- Base of a walk-behind floor scrubber; 3,000 a year; wet, with detergent.
- Datum: top face, midway between the brush axes; x across, y rearward, z up.
- Two gear motors, 90 across, at x ±112: flange at z −19, 84 across, 32 pilot, four M5 on a 70 circle; 37 W of heat each.
- Column foot: four M6 at (±38, 0) and (±38, 32); 62 N m sideways.
- Hood: screws from below at (±100, −66), seat z 38, and (±110, 68), seat z 68; nose cover at (±68, −108).
- Bottom pan: meets at z −16; screws at (±40, −108), (±160, −78), (±194, 22), (±62, 62).
- Main board at z 8: (±47, −105), (±47, −23). Battery socket at z 8: (−155, 66), (−137, 66).
- Battery, 312 wide at its rim and 311 at its foot, slides in from the rear up to y 99.5.
- Suction hose, 35 across, rises at (0, 75); the 6 mm water tube comes down beside it at (19, 55).
- Squeegee springs push up at (±25, 150). Their lever, top at z −35, turns about y 38, z −48; 5° up, it stops against the part at (6, 234).
- Headlight, 164 × 11, in the front edge; its lead passes the plate at (58, −96), in a grommet for an 8 mm hole.

The part has to spread 62 N m from a small foot to two motors, and carry off 74 W. A die casting in A380 does both in one piece, and 3,000 a year pays for the die. Powder coating keeps detergent off it.

The plate is 3.5 mm with a skirt round it, open for the headlight. Each motor sits in a well with a 3 mm floor, which brings its flange down to z −19 and takes its heat. Two 4.5 mm drains empty each well. Ribs 7 mm deep tie the wells together under the column's foot, where the bolts pull 62 N m / 76 mm = 0.8 kN a side. A deeper rib at y 112 doubles as the way in for the metal.

The hose gets a chimney with 3 mm walls, so its opening doesn't let water onto the electronics. Hollow towers carry the hood's screws, and two 7 mm rails guide the battery. Cores and ribs have at least 1° of draft; bolt holes through the plate widen upward, so plain die pins form them.

CAD program (build123d, mm):

```python
"""Chassis. It carries the column's moment to both brushes, and leads the motors' heat away. Here z = 0 is the floor; the top face, the brief's datum, lies at z = 94."""

import functools
import math
from build123d import *

WALL = 2.5
DRAFT = 0.75
SHUT_OFF = 3  # lean of a window's edge where the halves of its mould shut on each other
BOSS = 7.5
CLEAR = 4.3
SMALL_BOSS = 6
CAST_PILOT, SMALL_CAST_PILOT = 3.5, 2.6  # for 3.9 and 2.9 thread-forming screws in aluminium
CAST_DRAFT, CORE_DRAFT, CAST_RIB = 1, 1.5, 3  # die castings
WELL_BORE = 8.6
SEAT = 2.5
BRUSH_X = 112
MOTOR_Z = 75
MOTOR_PCD = 70
MOTOR_PILOT = 32
WELL_R, WELL_DRAIN_R, WELL_DRAIN_D = 49, 45, 4.5
SPLIT_Z = 78
DECK_Z = 94
DECK_T = 3.5
PLATE = 3
NOSE_Y, HOOD_X, TAIL_Y, TAIL_Z = -131, 167, 241, 85
RIM_FRONT = [(85, NOSE_Y, 60), (209, -107, 100), (208, 42, 24)]
RIM_DRAFT = 4
STEP_Z = 141
NOSE_SCREW = (68, -108)
KEEL = (62, 112, 69)  # half length, y and lower edge of the rib through which the chassis is cast
CHIMNEY = (28, 47, 96.5)  # half width, front, rear
HOOD_SCREWS = [(100, -66, 132), (110, 68, 162)]  # x, y, top of the tower
PAN_SCREWS = [(40, -108), (160, -78), (194, 22), (62, 62)]
LIGHT_W = 164
LIGHT_H = 11
LENS_FACE = 5.2
MAIN_Y = -64
MAIN_Z = 102
MAIN_HOLES = (47, 41)
DOCK_X = -146
DOCK_Y = 72
LIGHT_LEAD = (58, -96)
LIGHT_LEAD_D = 8
PACK_X = 156
SQ_TOP = 56
SHEET = 3
LIFT_AT = (38, 46)
LIFT_RANGE = (-2, 5)
LIFT_SPRING = (25, 150)
LIFT_STOP = (6, 234)
TOWER_BOLTS = [(38, 0), (38, 32)]
CUT = Mode.SUBTRACT
SIDES = (-1, 1)


def sin(a):
    return math.sin(math.radians(a))


def cos(a):
    return math.cos(math.radians(a))


def tan(a):
    return math.tan(math.radians(a))


def both(half):
    """The whole outline from its right half."""
    return [*half, *[(-p[0], *p[1:]) for p in reversed(half) if p[0]]]


def pairs(points):
    """Each point on the left and on the right."""
    return [(s * p[0], *p[1:]) for p in points for s in SIDES]


def ring(radius, count, start=0):
    return [(radius * cos(start + 360 * k / count), radius * sin(start + 360 * k / count)) for k in range(count)]


def rect(u0, u1, v0, v1, r=0):
    return [(u0, v0, r), (u1, v0, r), (u1, v1, r), (u0, v1, r)]


def spot(axis, u, v, h):
    """A point at h along the axis; (u, v) are (y, z), (x, z) or (x, y)."""
    return Vector({"x": (h, u, v), "y": (u, h, v), "z": (u, v, h)}[axis])


def outline(corners, axis="z", h=0, inset=0):
    """A sketch across the axis from corners (u, v) or (u, v, radius), moved inward by inset."""
    pts = [Vector(c[0], c[1]) for c in corners]
    hand = math.copysign(1, sum(a.cross(b).Z for a, b in zip(pts, pts[1:] + pts[:1])))
    turns = []
    for k, c in enumerate(corners):
        a, b = (pts[k] - pts[k - 1]).normalized(), (pts[(k + 1) % len(pts)] - pts[k]).normalized()
        p = pts[k] + Vector(-a.Y - b.Y, a.X + b.X) * (hand * inset / (1 + a.dot(b)))
        bend = math.atan2(a.cross(b).Z * hand, a.dot(b))
        r = max(c[2] - math.copysign(1, bend) * inset, 0.4) if len(c) > 2 and c[2] else 0
        run = r * math.tan(abs(bend) / 2)
        arc = [p - a * run, p + (b - a).normalized() * (r / math.cos(bend / 2) - r), p + b * run] if r else [p]
        turns.append([spot(axis, q.X, q.Y, h) for q in arc])
    edges = []
    for here, there in zip(turns, turns[1:] + turns[:1]):
        if len(here) == 3:
            edges.append(Edge.make_three_point_arc(*here))
        if (there[0] - here[-1]).length > 1e-6:
            edges.append(Edge.make_line(here[-1], there[0]))
    return Face(Wire(edges))


def drafted(corners, a, b, draft, axis, inset):
    """An outline extruded from a to b, narrowing toward b by the draft."""
    if draft < 0:
        a, b, inset = b, a, inset + abs(b - a) * tan(draft)
    plane = Plane(spot(axis, 0, 0, a), x_dir=spot(axis, 1, 0, 0), z_dir=spot(axis, 0, 0, b - a))
    flip = plane.y_dir.dot(spot(axis, 0, 1, 0))
    corners = [(u, flip * v, *r) for u, v, *r in corners]
    sketch = outline(corners, inset=inset)
    if sketch.normal_at().Z < 0:
        sketch = outline(corners[::-1], inset=inset)
    way = Vector(0, 0, abs(b - a))
    return plane * (Solid.extrude_taper(sketch, way, abs(draft)) if draft else Solid.extrude(sketch, way))


def pads(outlines, a, b, draft=0, axis="z", inset=0, mode=Mode.ADD):
    add([drafted(corners, a, b, draft, axis, inset) for corners in outlines], mode=mode)


def pad(corners, *sizes, **named):
    pads([corners], *sizes, **named)


def bosses(points, d, a, b, draft=0, axis="z", mode=Mode.ADD):
    """Round bosses from a to b, d across at a; they narrow toward b by the draft."""
    planes = [Plane(spot(axis, p[0], p[1], a), z_dir=spot(axis, 0, 0, b - a)) for p in points]
    tip = d / 2 - abs(b - a) * tan(draft)
    add([Solid.make_cone(d / 2, tip, abs(b - a), p) if draft else Solid.make_cylinder(d / 2, abs(b - a), p) for p in planes], mode=mode)


def strip(a, b, width):
    """The outline of a straight band from a to b."""
    side = (Vector(*b) - Vector(*a)).normalized().rotate(Axis.Z, 90) * width / 2
    return [(p[0] + s * side.X, p[1] + s * side.Y) for p, s in ((a, -1), (b, -1), (b, 1), (a, 1))]


def ribs(lines, t, a, b, draft=DRAFT, axis="z", mode=Mode.ADD):
    """Straight ribs, t thick at their root a."""
    pads([strip(*line, t) for line in lines], a, b, draft, axis, mode=mode)


RIM = both([*RIM_FRONT, (HOOD_X + 2, 76, 14), (HOOD_X + 2, TAIL_Y + 3, 8)])
UNDER_DECK = DECK_Z - DECK_T
BRUSHES = pairs([(BRUSH_X, 0)])
MOTOR_SCREWS = ring(MOTOR_PCD / 2, 4, 45)
MAIN_SCREWS = [(x, MAIN_Y + y) for x, y in pairs([MAIN_HOLES, (MAIN_HOLES[0], -MAIN_HOLES[1])])]
DOCK_SCREWS = [(DOCK_X + 9 * s, DOCK_Y - 6) for s in SIDES]
LEVER_TOP = SQ_TOP + SHEET


@functools.cache
def chassis_form(inset=0):
    with BuildPart() as form:
        pad(RIM, SPLIT_Z, DECK_Z - inset, RIM_DRAFT, inset=inset)
        fillet(form.edges().group_by(Axis.Z)[-1], 5 - inset)
    return form.part


def chassis_notches():
    """The skirt is open for the light, and raised over the squeegee."""
    pad(rect(-200, 200, 100, 300), SPLIT_Z, TAIL_Z, 3)
    pad(rect(-LIGHT_W / 2 - 0.15, LIGHT_W / 2 + 0.15, NOSE_Y - 6, NOSE_Y + 6), SPLIT_Z + LIGHT_H + 0.1, SPLIT_Z, -SHUT_OFF)


def chassis_holes(mode):
    """The holes through the plate and the wells' floors widen upward."""
    in_wells = {
        MOTOR_PILOT + 0.2: BRUSHES,
        5.5: [(c + u, v) for c, _ in BRUSHES for u, v in MOTOR_SCREWS],
        WELL_DRAIN_D: [(c, s * WELL_DRAIN_R) for c, _ in BRUSHES for s in SIDES],
    }
    for d, points in in_wells.items():
        bosses(points, d, MOTOR_Z - PLATE, MOTOR_Z, -CORE_DRAFT, mode=mode)
    for d, points in ((6.6, pairs(TOWER_BOLTS)), (LIGHT_LEAD_D, [LIGHT_LEAD]), (CLEAR, pairs([NOSE_SCREW]))):
        bosses(points, d, UNDER_DECK, DECK_Z, -CORE_DRAFT, mode=mode)


x, front, rear = CHIMNEY
guide, stop = [LEVER_TOP + (y + 4 - LIFT_AT[0]) * tan(LIFT_RANGE[1]) for y in (LIFT_SPRING[1] + 12, LIFT_STOP[1])]
lines = {  # by the height of the ribs' edge
    83.5: [((-64, v), (64, v)) for v in (-14, 16)],
    83: [((s * 27, -60), (s * 27, front + 2)) for s in SIDES],
    80: [((s * BRUSH_X, -48), (s * BRUSH_X, -123)) for s in SIDES] + [((s * 160, -12), (s * 206, -12)) for s in SIDES],
    SPLIT_Z + 1: [((u, NOSE_Y + LENS_FACE + 2.2), (u, NOSE_Y + 20)) for u in (-85, 85)],
    KEEL[2]: [((-KEEL[0], KEEL[1]), (KEEL[0], KEEL[1]))],
    TAIL_Z + 0.2: [((-167, v), (167, v)) for v in (KEEL[1], 170, 215)],
    TAIL_Z + 0.5: [((s * u, v), (s * u, TAIL_Y + 1)) for u, v in ((52, -20), (92, 45), (128, 46.5)) for s in SIDES],
}
with BuildPart() as chassis:
    add(chassis_form())
    add(chassis_form(DECK_T), mode=CUT)
    with BuildPart(mode=CUT):
        chassis_notches()
    with BuildPart():  # motor wells, ribs and bosses under the plate
        bosses(BRUSHES, 2 * (WELL_R + PLATE), UNDER_DECK, MOTOR_Z - PLATE, 2)
        for edge, runs in lines.items():
            ribs(runs, CAST_RIB + 0.4, UNDER_DECK, edge, CORE_DRAFT)
        bosses(pairs(PAN_SCREWS), BOSS + 1, SPLIT_Z, UNDER_DECK, -CORE_DRAFT)
        bosses(pairs([LIFT_SPRING]), 9, guide, UNDER_DECK, -CORE_DRAFT)
        bosses([LIFT_STOP], 9, stop, UNDER_DECK, -CORE_DRAFT)
    with BuildPart():  # posts, battery rails and the hose's chimney above it
        bosses(MAIN_SCREWS + DOCK_SCREWS, SMALL_BOSS, MAIN_Z, DECK_Z, -CORE_DRAFT)
        for u, v, top in HOOD_SCREWS:
            bosses(pairs([(u, v)]), WELL_BORE + 2 * CAST_RIB, top, DECK_Z, -CORE_DRAFT)
        ribs([((s * (PACK_X + 1.4), 104), (s * (PACK_X + 1.4), 220)) for s in SIDES], CAST_RIB, DECK_Z, DECK_Z + 7, CORE_DRAFT)
        pad(rect(-x, x, front, rear, 12), DECK_Z, STEP_Z - WALL - 0.3, CAST_DRAFT, inset=-CAST_RIB)
    with BuildPart(mode=CUT):
        pad(rect(-x, x, front, rear, 12), UNDER_DECK, STEP_Z, CAST_DRAFT)
        bosses(BRUSHES, 2 * WELL_R, DECK_Z, MOTOR_Z, 2)
        chassis_holes(Mode.ADD)
        bosses(pairs([LIFT_SPRING]), 4.6, guide, UNDER_DECK - 4, CORE_DRAFT)
        bosses([LIFT_STOP], 4.6, stop, UNDER_DECK, CORE_DRAFT)
        bosses(pairs(PAN_SCREWS), CAST_PILOT + 0.25, SPLIT_Z, UNDER_DECK - 1, CORE_DRAFT)
        bosses(MAIN_SCREWS + DOCK_SCREWS, SMALL_CAST_PILOT + 0.2, MAIN_Z, DECK_Z - 0.8, CORE_DRAFT)
        for u, v, top in HOOD_SCREWS:
            bosses(pairs([(u, v)]), WELL_BORE, top - SEAT, UNDER_DECK - 1, -CORE_DRAFT)
            bosses(pairs([(u, v)]), CLEAR, top, top - SEAT, -2 * CORE_DRAFT)

result = chassis.part
```
